Dishes and microplates often stand loose on a laboratory shaker's metal tray. They need a surface that grips them, and that staff can lift off with gloved hands and wash.

- The tray's floor is flat, 222 x 299 mm between four upright lips. The bend at the foot of each lip has a 2 mm inside radius. The floor's corners are cut off by 13 mm.
- Hooks enter the lips from 5.5 mm above the floor and must stay free.
- Two microplates of 127.76 x 85.48 mm stand side by side.
- Up to 3.6 kg of ware. The tray circles level on a 3 mm orbit. Ware stands loose at low speeds, around 500 rpm and below, and is banded down above that.
- Spilled liquid must not lie as a film under the ware.
- Water, 70% ethanol, 5 to 45 °C.
- 3,000 are needed each year.

At 500 rpm the ware is accelerated by 0.0015 × 52.4² = 4.1 m/s², so it needs a friction factor of 0.42 to stay put. That calls for rubber, and nitrile bears water and wiping with ethanol.

The mat measures 220 x 296 mm. The lips then hold it in place with 1 mm to spare at the sides and 1.5 mm at the ends, and it lifts out freely. A 1 mm chamfer round the underside clears the lips' bends when the mat is centred; a square edge would ride up on them.

Seventy ribs run the long way, 1.4 mm high on a 1.6 mm base. Ware stands on their 0.5 mm wide tops, while liquid collects in the grooves and can run out at the open ends. The total of 3 mm stays well below the hooks.

It is pressed in a two-part mould that parts below the ribs. Their sloping flanks let them pull out straight. The finished mat weighs about 157 cm³ × 1.2 g/cm³ = 190 g, and nothing fastens it.

The part in CadQuery (millimetres):

```python
"""Mat."""

import cadquery as cq

MAT_W, MAT_L, MAT_T, MAT_CHAMFER = 220, 296, 3, 1
RIBS, RIB_H, RIB_LAND = 70, 1.4, 0.5
RIB_PITCH = MAT_W / RIBS

half, root = MAT_W / 2, MAT_T - RIB_H
ribs = [
    (half - k * RIB_PITCH - dx, z)
    for k in range(RIBS)
    for dx, z in ((0, root), ((RIB_PITCH - RIB_LAND) / 2, MAT_T), ((RIB_PITCH + RIB_LAND) / 2, MAT_T))
]
mat = (
    cq.Workplane("XZ")
    .polyline([(-half, root), (-half, 0), (half, 0), *ribs])
    .close()
    .extrude(MAT_L / 2, both=True)
    .faces("<Z")
    .edges()
    .chamfer(MAT_CHAMFER)  # clears the tray's bends
)

result = mat
```
